The lower end of a loading ramp stands on the ground on the ends of two hollow aluminium rails, and this piece closes one of them. The rail is sawn square and measures 30 mm across and 50 mm from its half-round top, of 15 mm radius, to its flat back; the hollow is 24 mm wide and ends 45.5 mm from the top. The back edge touches the ground at a slope of 19° to 25° with up to 1.5 kN. Rain that enters the rail has to leave here, also when the ramp is stored on either of its long edges. The yearly need is 8,000.

Water collects in the lowest corner of the hollow, and that corner changes with the way the ramp lies. So the plate has two 5 mm drains, 42 mm from the top and 8 mm either side of the middle. Each comes within 1.5 mm of a side wall and 1 mm of the back wall, so little water stays behind on either edge.

The outline copies the rail, 30 x 50 mm with a half-round top, and the two back corners have a radius of 1.5 mm so that they do not dig in. The ground load enters at the back edge, right beside the rail's own wall, so a 3 mm plate is enough.

I make it from 6061-T6 aluminium, which welds to the rail and stays bare outdoors. Outline and drains are blanked from strip in one stroke, then tumbled.

CAD program (FreeCAD, mm):

```python
"""Ground cap."""

import FreeCAD as App
import Part
from FreeCAD import Vector

RAIL_T = 30
RAIL_D = 50
NOSE_R = RAIL_T / 2
DRAIN_D = 5
DRAIN_Z = 8
CAP_T = 3
CAP_R = 1.5
GROUND_DRAIN_Y = 42  # the ground rails drain through their caps

a = Vector(NOSE_R, NOSE_R, 0)
b = Vector(RAIL_D, NOSE_R, 0)
c = Vector(RAIL_D, -NOSE_R, 0)
d = Vector(NOSE_R, -NOSE_R, 0)
outline = Part.Wire([
    Part.LineSegment(a, b).toShape(),
    Part.LineSegment(b, c).toShape(),
    Part.LineSegment(c, d).toShape(),
    Part.Arc(d, Vector(0, 0, 0), a).toShape(),
])
cap = Part.Face(outline).extrude(Vector(0, 0, CAP_T))

corners = [
    e for e in cap.Edges
    if e.BoundBox.XMin > RAIL_D - 0.1 and e.BoundBox.ZLength > CAP_T / 2
]
cap = cap.makeFillet(CAP_R, corners)

drains = [
    Part.makeCylinder(DRAIN_D / 2, CAP_T + 2, Vector(GROUND_DRAIN_Y, y, -1))
    for y in (-DRAIN_Z, DRAIN_Z)
]
result = cap.cut(drains)
Part.show(result)
```
